Inside a survey boat's battery box, something must hold an 18 V slide-on tool pack of 0.63 kg, its terminal block, a 68 x 21 mm tracker and a 34 x 18 mm fuse holder. The box is 166 x 114 mm inside, with 13 mm corner pillars centred at ±78.5, ±52.5 mm from its middle. Four screw bosses stand 6 mm above the inside floor at ±77.5, ±30 mm, and leads leave through the floor at 61, -43 mm.

The pack's foot is 42 mm wide, 75 mm long and 12 mm deep, with side rails 4 mm out, 4 mm high and 40 mm long from its front end, and a sprung hook 20 mm wide that catches 67 mm behind that end. It slides 41 mm onto the terminal block, which is 16 mm long, 36 mm wide and fixed by two screws 20 mm apart through ears 4 mm up. Crews change packs with cold hands on a rocking deck. We build 25 boats a year.

Many small locating features on one base suit printing, and PETG is tough enough for repeated pack changes. The dock is printed flat, with support only under the rail lips.

The base is 163 x 112 x 2.6 mm, notched round the corner pillars and held by four screws. A pack that must be found by feel needs a lead-in. It drops between guides whose upper edges open by 5 mm a side, lands on ledges that run the whole way, and slides under lips flared at their mouths. Side play is 0.4 mm a side, so the pack meets the terminal blades straight.

A ramped keeper lets the pack's own hook ride up and drop behind it, so no extra latch is needed. Behind the terminal block a 4 mm shoulder takes the push of the pack, so the block's two screws then only hold it down. When the pack is drawn off, they also hold the block against the grip of the contacts, since the ledges' ends overlap it by only 0.6 mm a side. Low corner fences locate the tracker and the fuse holder, and a 16.2 mm hole passes the leads. The tracker's fence has no outer long side, as the base ends there; the box's wall, 0.5 mm from the tracker, takes its place.

The tracker's fence ends flush with the notch, so its outer corner beside the pillar has its full footing and 1 mm of room. Only 1 mm farther out, that corner would hang 1 mm over the notch, stand on only 0.7 mm of its 1.7 mm thickness and touch the pillar. At its other end the fence meets the fuse holder's, and the two print as one.

The part in CadQuery (millimetres):

```python
"""Dock."""

import cadquery as cq

M3_CLEAR = 3.4
TAPPING_PILOT = 2.3
CORNER_X = 78.5
CORNER_Y = 52.5
CORNER_D = 13
FLOOR_BOSSES = [(x, y) for x in (-77.5, 77.5) for y in (-30, 30)]
GLAND_HOLE = 16.2
BATTERY_GLAND = (61, -43)
TRAY_L = 163
TRAY_W = 112
TRAY_T = 2.6
PACK_AT = (24, 3.5)
PACK_LIFT = 15
PACK_SLIDE = 41
TONGUE_X, TONGUE_W, TONGUE_Z, RAIL_X, RAIL_OUT, RAIL_H, SLIDE_PLAY = (-50, 25), 42, 3, (-15, 25), 4, 4, 0.4
GUIDE_T, FUNNEL, RAIL_FLARE = 7, 5, (6, 2.5)
TERMINAL = (16, 36, 14)
TERMINAL_EAR = (8, 3)
TERMINAL_SEAT = 4
TERMINAL_PITCH = 20
CATCH_X = -42
CATCH_W = 20
TRACKER_AT, TRACKER = (-35, -46), (68, 21, 51)  # its fence ends flush with the notch, clear of the corner pillar
FUSE_AT = (20, -45)
FUSE = (34, 18, 38)
ON_FLOOR = (True, True, False)


def block(x0, x1, y0, y1, z0, z1):
    return cq.Workplane("XY", origin=(x0, y0, z0)).box(x1 - x0, y1 - y0, z1 - z0, centered=False)


def tray_plate():
    notches = (
        cq.Workplane("XY")
        .rarray(2 * CORNER_X, 2 * CORNER_Y, 2, 2)
        .rect(CORNER_D + 2, CORNER_D + 2)
        .extrude(TRAY_T)
        .edges("|Z")
        .fillet(3)
    )
    return cq.Workplane("XY").box(TRAY_L, TRAY_W, TRAY_T, centered=ON_FLOOR).cut(notches)


def fence(centre, size, height):
    """Four corners on a tray that locate a module."""
    base = cq.Workplane("XY", origin=(*centre, TRAY_T))
    part = base.box(size[0] + 4, size[1] + 4, height, centered=ON_FLOOR)
    for length, width in ((size[0] + 0.6, size[1] + 0.6), (size[0] - 20, size[1] + 4), (size[0] + 4, size[1] - 14)):
        part = part.cut(base.box(length, width, height, centered=ON_FLOOR, combine=False))
    return part.intersect(cq.Workplane("XY").box(TRAY_L, TRAY_W, TRAY_T + height, centered=ON_FLOOR))


KEEPER_Z = TONGUE_Z - SLIDE_PLAY
TERMINAL_BACK = TONGUE_X[1] + TERMINAL[0]
TERMINAL_HOLES = [(TERMINAL_BACK + TERMINAL_EAR[0] / 2, s * TERMINAL_PITCH / 2) for s in (-1, 1)]


def dock_rail():
    """The +y side. The pack is dropped between the funnelled guides onto the ledge, and slid under the flared lip."""
    side, top, lip = TONGUE_W / 2 + SLIDE_PLAY, PACK_LIFT - SLIDE_PLAY, TONGUE_Z + RAIL_H + SLIDE_PLAY
    wall, (mouth, stop), (flare, flare_w) = side + RAIL_OUT, RAIL_X, RAIL_FLARE
    side_flare = (
        cq.Workplane("XY")
        .polyline([(mouth, side), (mouth + flare, side), (mouth, side + flare_w)])
        .close()
        .extrude(top)
    )
    lip_flare = (
        cq.Workplane("XZ")
        .polyline([(mouth, lip), (mouth + flare, lip), (mouth, lip + flare_w)])
        .close()
        .extrude(-wall)
    )
    overhang = block(mouth, stop, side, wall + GUIDE_T, lip, top).cut(side_flare).cut(lip_flare)
    guide = (
        cq.Workplane("YZ", origin=(stop, 0, 0))
        .polyline([(wall, 0), (wall + GUIDE_T, 0), (wall + GUIDE_T, top), (wall + FUNNEL, top), (wall, lip)])
        .close()
        .extrude(mouth - PACK_SLIDE - FUNNEL - stop)
    )
    ledge = block(TONGUE_X[0] - PACK_SLIDE - FUNNEL, stop, side - RAIL_OUT, wall, 0, TONGUE_Z)
    return ledge.union(guide).union(overhang)


rail, keeper, half = dock_rail(), CATCH_X - SLIDE_PLAY, TERMINAL[1] / 2
# the pack's hook rides up this keeper and drops behind it
catch = (
    cq.Workplane("XZ")
    .polyline([(keeper - 10, 0), (keeper, 0), (keeper, KEEPER_Z), (keeper - 4, KEEPER_Z)])
    .close()
    .extrude(CATCH_W / 2, both=True)
)
shoe = (
    rail.union(rail.mirror("XZ"))
    .union(catch)
    .union(block(TERMINAL_BACK, TERMINAL_BACK + TERMINAL_EAR[0], -half, half, 0, TERMINAL_SEAT))  # backs the terminal block against the pack's push
)

gland = cq.Workplane("XY").pushPoints([BATTERY_GLAND]).circle(GLAND_HOLE / 2).extrude(TRAY_T)
screws = cq.Workplane("XY").pushPoints(FLOOR_BOSSES).circle(M3_CLEAR / 2).extrude(TRAY_T)
pilots = (
    cq.Workplane("XY", origin=(*PACK_AT, 0))
    .pushPoints(TERMINAL_HOLES)
    .circle(TAPPING_PILOT / 2)
    .extrude(TRAY_T + TERMINAL_SEAT)
)

result = (
    tray_plate()
    .union(shoe.translate((*PACK_AT, TRAY_T)))
    .union(fence(TRACKER_AT, TRACKER, 12))
    .union(fence(FUSE_AT, FUSE, 4))
    .cut(gland)
    .cut(screws)
    .cut(pilots)
)
```
